On a clock's dial one pointer shows the time set for the alarm, and it must not be mistaken for the hour hand, which reaches 29.4 from the centre. It sits on an acetal pipe 5.7 across that ends 1.4 in front of the dial, with a 6.0 shoulder at 0.4; the hour hand's collar passes 2.0 in front of the dial, and the dial's 6.8 centre hole should be hidden. It carries only its own weight, must turn with the pipe without slipping, and 100,000 are made a year.

Stamping from 0.4 aluminium strip (1050-H14) suits a light, flat pointer, and anodising colours it. Sheet this thin would wobble on the pipe, so the punch draws a collar 0.6 long toward the dial, for a seat of 1.0. The collar stops on the pipe's shoulder, which puts the hand's front level with the pipe's end and leaves 0.6 to the hour hand's collar.

The 5.6 bore squeezes the pipe by 0.1, about 2%, which grips without splitting acetal. A hub 7.6 across covers the dial's hole. The blade is plain and narrow, 1.1 tapering to 0.8, and reaches 19.6, so it is nearly 10 shorter than the hour hand. Its tip is round, and 0.4 fillets join it to the hub.

CAD program (FreeCAD, mm):

```python
"""Alarm hand. A flat blade along y, with a drawn collar that grips its pipe.

z runs from the hand's front face, at 0, back toward the dial.
"""

import FreeCAD as App
import Part
from FreeCAD import Vector

HAND_T, COLLAR = 0.4, 0.6
seat, hub = 5.6, 7.6
edge = [(0.55, 0), (0.4, 19.2)]  # one edge of the blade: half width, reach

(root, _), (tip, reach) = edge

sides = Part.makePolygon([
    Vector(-tip, reach, 0),
    Vector(-root, 0, 0),
    Vector(root, 0, 0),
    Vector(tip, reach, 0),
])
end = Part.Arc(
    Vector(tip, reach, 0), Vector(0, reach + tip, 0), Vector(-tip, reach, 0)
).toShape()
blade = Part.Face(Part.Wire(sides.Edges + [end])).extrude(Vector(0, 0, HAND_T))

# the hub's seam is turned to +y, under the blade
disc = Part.makeCylinder(hub / 2, HAND_T)
disc.rotate(Vector(0, 0, 0), Vector(0, 0, 1), 90)
hand = blade.fuse(disc).removeSplitter()

# the corners between blade and hub
corners = [
    e for e in hand.Edges
    if abs(e.tangentAt(e.FirstParameter).z) > 0.99
    and abs(e.CenterOfMass.x) < 1
    and 1 < e.CenterOfMass.y < hub / 2 + 0.1
]
hand = hand.makeFillet(0.4, corners)

hand = hand.fuse(Part.makeCylinder((seat + HAND_T) / 2, HAND_T + COLLAR))

result = hand.cut(
    Part.makeCylinder(seat / 2, HAND_T + COLLAR + 2, Vector(0, 0, -1))
).removeSplitter()
Part.show(result)
```
